- Links a welding robot's lower arm to its forearm. Datum: the elbow axis, along y. The forearm turns about a line along x, at z 200.
- y −65: elbow reducer, 120 mm spigot 26 mm long, twelve M6 on 133 mm. y +25: its motor, 70 mm pilot, four M6 on 90 mm. Grease fills the room between.
- x 195: forearm reducer hub, 108 mm, seated at x 191, six M5 on 94 mm. Its 45 mm hollow input shaft carries a 48-tooth gear, module 1.5, in grease. Cables pass through it.
- x 150: forearm motor, 50 mm pilot, four M5 on 70 mm, with a 30-tooth pinion.
- Wire feeder bracket: three M6 at y 25, (x, z) = (101, 28), (142, 80), (72, 113).
- Motor cap: three M4 at x 150, (y, z) = (62, 245), (62, 155), (−42, 200).
- Cable sleeve inside the hollow shaft: 40 mm seat, from x 150 to 157.
- Earth stud: M5 at y 25, (x, z) = (−18, 47).
- 20 mm stop pin: y −89, radius 106, 48.5° above x.
- Load: 600 N·m peak. It hangs 615 mm from the shoulder, so keep it light.
- 30 a year, tooling under €5,000.

Weight out here loads the shoulder, so I cast the elbow in A356 aluminium. Sand moulds suit 30 a year. Two cores form its hollows, and it is machined from five sides.

Reducer and motor of the elbow axis face each other 90 mm apart. The first core makes the room between them, which is also the grease chamber.

A neck rises forward, 41° above x, to the forearm's gear case. The second core hollows the neck from the motor's side, where the feeder bracket covers it. Two side walls remain, about 17 mm thick at the narrowest, where milling the back of the gear case cuts into the upper one, and 600 N·m stresses them under 10 MPa.

The forearm motor can't stand on its axis, because the cables pass there. It sits 1.5 × (30 + 48) / 2 = 58.5 mm to the side. The case is 45 mm deep and holds a 28.5 mm gear room, a 6 mm seal and the wall that grips the cable sleeve.

Raised bosses carry the stop pin and the bracket's screws.

The model, in CadQuery:

```python
"""Elbow."""

import math
import cadquery as cq

PITCH = {3: 0.5, 4: 0.7, 5: 0.8, 6: 1, 8: 1.25, 10: 1.5, 12: 1.75, 16: 2, 20: 2.5}
TAP_DRILL = {3: 2.5, 4: 3.3, 5: 4.2, 6: 5, 8: 6.8, 10: 8.5, 12: 10.2, 16: 14}
CLEARANCE = {3: 3.4, 4: 4.5, 5: 5.5, 6: 6.6, 8: 9, 10: 11, 12: 13.5, 16: 17.5, 20: 24}
HEAD = {3: 5.5, 4: 7, 5: 8.5, 6: 10, 8: 13, 10: 16, 12: 18, 16: 24, 20: 30}
SEAL = (45, 55, 6)
PRESS = 0.03
LEAD_IN = 0.5
DRAFT = 1.5
STOCK = 3
ELBOW_OFFSET = 200
SERVO_80 = dict(pilot=70, pcd=90, screw=6)
SERVO_60 = dict(pilot=50, pcd=70, screw=5)
J3 = dict(flange=145, pcd=133, screw=6, count=12, body=120, spigot=26)
J4 = dict(hub=108, out=44, hub_pcd=94, hub_screw=5, hub_count=(45, 90, 135, 225, 270, 315))
J4_PINION, J4_WHEEL = dict(module=1.5, teeth=30), dict(module=1.5, teeth=48)
J4_CENTRES = J4_PINION["module"] * (J4_PINION["teeth"] + J4_WHEEL["teeth"]) / 2
J4_CABLE_WAY = 40
J4_GEAR_ROOM = 28.5
PILOT_RING = 1.5
STOP_PIN_D = 20
STOP_PIN_SEAT = 28
STOP_BOSS_D = 40
J3_STOP_R = 106
J3_STOP_ANGLE = 48.5
J3_STOP_Y = -89
MASTERING_D, MASTERING_DEPTH = 4, 6  # a reamed hole on each side of a joint; a gauge with two pins enters both at its zero
ELBOW_CHEEK_Y = -65
J3_MOTOR_Y = 25
NECK_ANGLE = 41
CASE_BACK = 150
CASE_FRONT = 195
J4_SEAL_X, J4_COLLAR_X = CASE_FRONT - J4_GEAR_ROOM, 157
FEEDER_BOSSES = [(101, 28), (142, 80), (72, 113)]
CAP_EARS = [(62, 45), (62, -45), (-42, 0)]
ROOT_X = 235
SIDES = {sign + axis: cq.Vector(*(float(sign + "1") * (a == axis) for a in "XYZ")) for sign in "+-" for axis in "XYZ"}
CENTRE = [(0, 0)]


def polar(radius, angle):
    return radius * math.cos(math.radians(angle)), radius * math.sin(math.radians(angle))


def shifted(points, *centres):
    return [(u + a, v + b) for a, b in centres for u, v in points]


def circle(pcd, count, at=(0, 0)):
    """A bolt circle: count holes that straddle the axes, or holes at the angles given."""
    angles = count if isinstance(count, tuple) else [360 * (k + 0.5) / count for k in range(count)]
    return shifted([polar(pcd / 2, a) for a in angles], at)


def plane(side, level=0, point=(0, 0)):
    """The plane that looks toward side at level; point gives the other two coordinates in the order x, y, z."""
    u, v = point
    origin = {"X": (level, u, v), "Y": (u, level, v), "Z": (u, v, level)}[side[1]]
    return cq.Plane(origin, (0, 1, 0) if side[1] == "X" else (1, 0, 0), SIDES[side])


def turned(profile):
    """A profile (r, z) revolved about z."""
    return cq.Workplane("XZ").polyline(profile).close().revolve(360, (0, 0, 0), (0, 1, 0)).val()


def cutter(kind, side, level, points, d, depth, above=0):
    """The tools for a machined feature. A bore, seat (a fitting bore with a lead-in), hole, sink (counterbore), ream or tap,
    the last two also blind, stands at each point. Each but a seat clears `above` over its level too."""
    r = d / 2
    profile = [(r, above), (r, -depth)]
    if kind == "seat":
        profile = [(r + LEAD_IN, 0), (r, -LEAD_IN), (r, -depth)]
    elif kind == "blind tap":
        profile += [(TAP_DRILL[d] / 2, -depth), (TAP_DRILL[d] / 2, -depth - 2 * PITCH[d])]
    drill_point = 0.3 * d if kind == "blind ream" else 0
    tool = turned([(0, profile[0][1]), *profile, (0, profile[-1][1] - drill_point)])
    return cq.Compound.makeCompound([tool.moved(cq.Location(plane(side, level, p))) for p in points])


def milled(side, level, length, width, at, d, above):
    """All that a cutter of diameter d clears over level as it goes round a rectangle."""
    return cq.Workplane(plane(side, level, at)).rect(length, width).offset2D(d / 2).extrude(above)


def section(x, y0, y1, z0, z1, n, mid, slope):
    """The outline across X at x: y0 to y1 wide at height mid, z0 to z1 high. n (above, below): 2 an ellipse, 6 nearly square. Both halves lean in from mid by slope."""
    y, half, edges = (y0 + y1) / 2, (y1 - y0) / 2, []
    for high, power in zip((z1 - mid, z0 - mid), n):
        lean = min(slope * abs(high), 0.6 * half)
        turns = [k * math.pi / 400 for k in range(401)]
        rise = [abs(math.sin(t)) ** (2 / power) if 0 < k < 400 else 0 for k, t in enumerate(turns)]
        fine = [complex(y + (half - lean * r) * math.copysign(abs(math.cos(t)) ** (2 / power), math.cos(t)), mid + high * r) for t, r in zip(turns, rise)]
        run = [0]
        for a, b in zip(fine, fine[1:]):
            run.append(run[-1] + abs(b - a))
        points = [fine[0]]
        for k in range(1, 12):
            s = run[-1] * k / 12
            i = sum(length <= s for length in run) - 1
            points.append(fine[i] + (fine[i + 1] - fine[i]) * ((s - run[i]) / (run[i + 1] - run[i])))
        points.append(fine[-1])
        ways = [cq.Vector(0, -lean, way * high).normalized() * (run[-1] / 12) for way in (1, -1)]
        edges.append(cq.Edge.makeSpline([cq.Vector(x, p.real, p.imag) for p in points], tangents=ways, parameters=list(range(13)), scale=False))
    return cq.Wire.assembleEdges(edges)


def rounded(row, depth, how):
    """Rows that close an end over depth: a "dome", or a barrel about "y" or "z"."""
    x, y0, y1, z0, z1, n, mid = row
    y, out = (y0 + y1) / 2, []
    for f in (0.12, 0.2, 0.3, 0.4, 0.5, 0.6, 0.7, 0.8, 0.87, 0.93, 0.97, 0.99, 1):
        fy, fz = {"dome": (f, f), "y": (1, f), "z": (f, 1 - (1 - f) ** 4 * 1.3)}[how]
        out.append((x + depth * (1 - math.sqrt(1 - f * f)), y + (y0 - y) * fy, y + (y1 - y) * fy, mid + (z0 - mid) * fz, mid + (z1 - mid) * fz, n, mid))
    return out


def even(rows):
    """Rows at even steps, on curves that pass through the given ones and never overshoot them."""
    flat = [(*r[:5], *(r[5] if isinstance(r[5], tuple) else (r[5], r[5])), r[6]) for r in rows]
    steps = [math.hypot(b[0] - a[0], max(abs(v - u) for u, v in zip(a[1:5], b[1:5]))) for a, b in zip(flat, flat[1:])]
    rates = [[(v - u) / h for u, v in zip(a, b)] for a, b, h in zip(flat, flat[1:], steps)]
    slopes = [rates[0], *([2 * p * q / (p + q) if p * q > 0 else 0 for p, q in zip(a, b)] for a, b in zip(rates, rates[1:])), rates[-1]]
    out, count = [], min(max(round(sum(steps) / 15), 20), 40)
    for i in range(count):
        s, k = i * sum(steps) / (count - 1), 0
        while k < len(steps) - 1 and s > steps[k]:
            s, k = s - steps[k], k + 1
        t, h = s / steps[k], steps[k]
        r = [(1 + 2 * t) * (1 - t) ** 2 * a + t * (1 - t) ** 2 * h * p + t * t * (3 - 2 * t) * b + t * t * (t - 1) * h * q for a, b, p, q in zip(flat[k], flat[k + 1], slopes[k], slopes[k + 1])]
        out.append((*r[:5], (r[5], r[6]), r[7]))
    return out


def body(rows, at, start=None, end=None):
    """A smooth solid along X of `at` through rows (x, y0, y1, z0, z1, n), parted at z = 0. start, end: (depth, how) closes that end."""
    rows = [(*r, 0) for r in rows]
    first = rounded(rows[0], start[0], start[1]) if start else rows[:1]
    last = rounded(rows[-1], -end[0], end[1])[::-1] if end else rows[-1:]
    rows = even(first + rows[1:-1] + last)
    near = [(rows[max(k - 1, 0)], rows[min(k + 1, len(rows) - 1)]) for k in range(len(rows))]
    steep = [min(math.hypot(1, max(abs(b[1] - a[1]), abs(b[2] - a[2])) / (b[0] - a[0])), 4) for a, b in near]
    return cq.Solid.makeLoft([section(*r, math.tan(math.radians(DRAFT)) * s).moved(cq.Location(at)) for r, s in zip(rows, steep)])


def boss(side, root, tip, point, d):
    """A round boss or core print from root to tip, d across at the tip, with 2 degrees of draft."""
    length = abs(tip - root)
    return cq.Solid.makeCone(d / 2 + length * math.tan(math.radians(2)), d / 2, length, plane(side, root, point).origin, SIDES[side])


def ridge(side, level, pull, reach=400):
    """All that lies beyond a face which stands at level on the parting and falls away by the draft along the pull."""
    fall = reach * math.tan(math.radians(DRAFT))
    on = cq.Plane(plane(side, level).origin, SIDES[pull], SIDES[pull].cross(SIDES[side]))
    return (
        cq.Workplane(on)
        .polyline([(-reach, -fall), (0, 0), (reach, -fall), (reach, reach), (-reach, reach)])
        .close()
        .extrude(reach, both=True)
    )


J3_STOPS = [polar(J3_STOP_R, J3_STOP_ANGLE)]
ELBOW_EARTH = [(-18, 47)]
J3_GREASE_PLUGS = [(-47, 0), (47, 0)]
J4_GREASE_PLUGS = [(side, level, [(177, ELBOW_OFFSET)]) for side, level in (("-Y", -63.5), ("+Y", 103.5))]


def reducer_seat(side, level, at, reducer):
    screws = circle(reducer["pcd"], reducer["count"], at)
    return [cutter("seat", side, level, [at], reducer["body"], reducer["spigot"] + 1),
            cutter("blind tap", side, level, screws, reducer["screw"], round(2.3 * reducer["screw"]))]


def sealed_servo_seat(side, level, at, servo, depth):
    """On a grease chamber: a step round the pilot, in which the motor's flange squeezes an O-ring by a fifth."""
    step = 0.8 * PILOT_RING
    return [cutter("bore", side, level, [at], servo["pilot"] + 4, step),
            cutter("seat", side, level - step * float(side[0] + "1"), [at], servo["pilot"], depth - step),
            cutter("blind tap", side, level, circle(servo["pcd"], 4, at), servo["screw"], round(2.3 * servo["screw"]))]


def spot_faced_thread(side, level, points, screw, depth):
    return [cutter("bore", side, level, points, HEAD[screw] + 4, 0, STOCK), cutter("tap", side, level, points, screw, depth)]


def mastering(side, level, point):
    return cutter("blind ream", side, level, [point], MASTERING_D, MASTERING_DEPTH, 1)


def cheek_core(at, reducer, face, servo, motor_face):
    """The grease chamber between a reducer and its motor, with a print at each end"""
    chamber, wall = reducer["body"] / 2 - STOCK, motor_face - 3 * servo["screw"]
    core = turned([(0, face - 30), (chamber + (face - 30) / 30, face - 30), (chamber, 0), (chamber - 1, wall - 4), (chamber - 5, wall),
                   (servo["pilot"] / 2 - 8, wall), (servo["pilot"] / 2 - 10, motor_face + 30), (0, motor_face + 30)])
    return core.moved(cq.Location(plane("+Y", 0, at)))


NECK_DIR = plane("+Y", 0, polar(1, NECK_ANGLE)).origin
NECK = cq.Plane((0, 0, 0), NECK_DIR, (0, 1, 0))
NECK_ROWS = [(-82, -82, 82, -62, 22, 5), (15, -81, 81, -62, 22, 5), (90, -62, 62, -57, 22, 4.5), (165, -46, 47, -52, 22, 4), (236, -32, 32, -44, 20, 3)]
GEAR_CASE_ROWS = [(CASE_BACK - 8, -66, 66, -66, 106, (4, 2)), (CASE_FRONT + 8, -66, 66, -66, 106, (4, 2))]
J4_AT, J4_MOTOR_AT = (0, ELBOW_OFFSET), (J4_CENTRES, ELBOW_OFFSET)


def elbow_outer():
    part = (
        cq.Workplane(obj=body(GEAR_CASE_ROWS, plane("+Y", 0, J4_AT)))
        .cut(ridge("-X", CASE_BACK - 5, "+Y"))
        .cut(ridge("+X", CASE_FRONT + 5, "+Y"))
        .union(body(NECK_ROWS, NECK, (82, "z"), (26, "dome")))
        .union(boss("-Y", -30, ELBOW_CHEEK_Y - STOCK, (0, 0), J3["flange"] + 3))
        .union(boss("+Y", 10, J3_MOTOR_Y + STOCK, (0, 0), 114))
    )
    for p in FEEDER_BOSSES:
        part = part.union(boss("+Y", 5, J3_MOTOR_Y + STOCK, p, 18))
    for p in J3_STOPS:
        part = part.union(boss("-Y", -45, J3_STOP_Y - STOCK, p, STOP_BOSS_D))
    return part


def elbow_pocket():
    """The hollow of the neck, which the feeder bracket covers but doesn't seal"""
    upper = cq.Workplane(NECK).center(132, 0).slot2D(104, 46).extrude(55, taper=2)
    lower = cq.Workplane(cq.Plane((0, 0, 0), NECK_DIR, (0, -1, 0))).center(132, 0).slot2D(104, 46).extrude(40, taper=2)
    return upper.union(lower).faces("<Y").edges().fillet(8)


J4_HUB_SCREWS = circle(J4["hub_pcd"], J4["hub_count"], J4_AT)
ELBOW_CUTS = [
    cutter("bore", "-Y", ELBOW_CHEEK_Y, CENTRE, J3["flange"] + 9, 0, STOCK),
    *reducer_seat("-Y", ELBOW_CHEEK_Y, (0, 0), J3),
    cutter("bore", "-Y", J3_STOP_Y, J3_STOPS, STOP_BOSS_D + 2, 0, STOCK),
    cutter("seat", "-Y", J3_STOP_Y, J3_STOPS, STOP_PIN_D - PRESS, STOP_PIN_SEAT),
    *[cut for plug in J4_GREASE_PLUGS for cut in spot_faced_thread(*plug, 6, 26)],
    cutter("bore", "+Y", J3_MOTOR_Y, CENTRE, 120, 0, STOCK),
    *sealed_servo_seat("+Y", J3_MOTOR_Y, (0, 0), SERVO_80, 4),
    cutter("blind tap", "+Y", J3_MOTOR_Y, ELBOW_EARTH, 5, 9.5),
    cutter("tap", "+Y", J3_MOTOR_Y, J3_GREASE_PLUGS, 6, 18),
    cutter("bore", "+Y", J3_MOTOR_Y, FEEDER_BOSSES, 24, 0, STOCK),
    cutter("blind tap", "+Y", J3_MOTOR_Y, FEEDER_BOSSES, 6, 13),
    milled("+X", CASE_FRONT, 160, 120, (20, ELBOW_OFFSET), 20, 5),
    cutter("seat", "+X", CASE_FRONT, [J4_AT], J4["hub"], CASE_FRONT - ROOT_X + J4["out"]),
    cutter("bore", "+X", CASE_FRONT, [J4_AT], 80, J4_GEAR_ROOM),
    cutter("seat", "+X", J4_SEAL_X, [J4_AT], SEAL[1], SEAL[2]),
    cutter("bore", "+X", J4_SEAL_X - SEAL[2], [J4_AT], SEAL[1] - 4, J4_SEAL_X - SEAL[2] - J4_COLLAR_X),
    cutter("seat", "+X", J4_COLLAR_X, [J4_AT], J4_CABLE_WAY, 13),
    milled("-X", CASE_BACK, 164, 104, (20, ELBOW_OFFSET + 10), 24, 50),
    *sealed_servo_seat("-X", CASE_BACK, J4_MOTOR_AT, SERVO_60, 34),
    cutter("hole", "+X", CASE_FRONT, J4_HUB_SCREWS, CLEARANCE[J4["hub_screw"]], CASE_FRONT - CASE_BACK - 5),
    cutter("sink", "-X", CASE_BACK, J4_HUB_SCREWS, HEAD[J4["hub_screw"]] + 1, 9),
    cutter("blind tap", "-X", CASE_BACK, shifted(CAP_EARS, J4_AT), 4, 10)]
ELBOW_MARKS = [mastering("-X", -81.5, (-20, 0)), mastering("+Z", ELBOW_OFFSET + 66, (185, 0))]

result = (
    elbow_outer()
    .cut(cheek_core((0, 0), J3, ELBOW_CHEEK_Y, SERVO_80, J3_MOTOR_Y))
    .cut(elbow_pocket())
)
for tool in ELBOW_CUTS + ELBOW_MARKS:
    result = result.cut(tool)
```
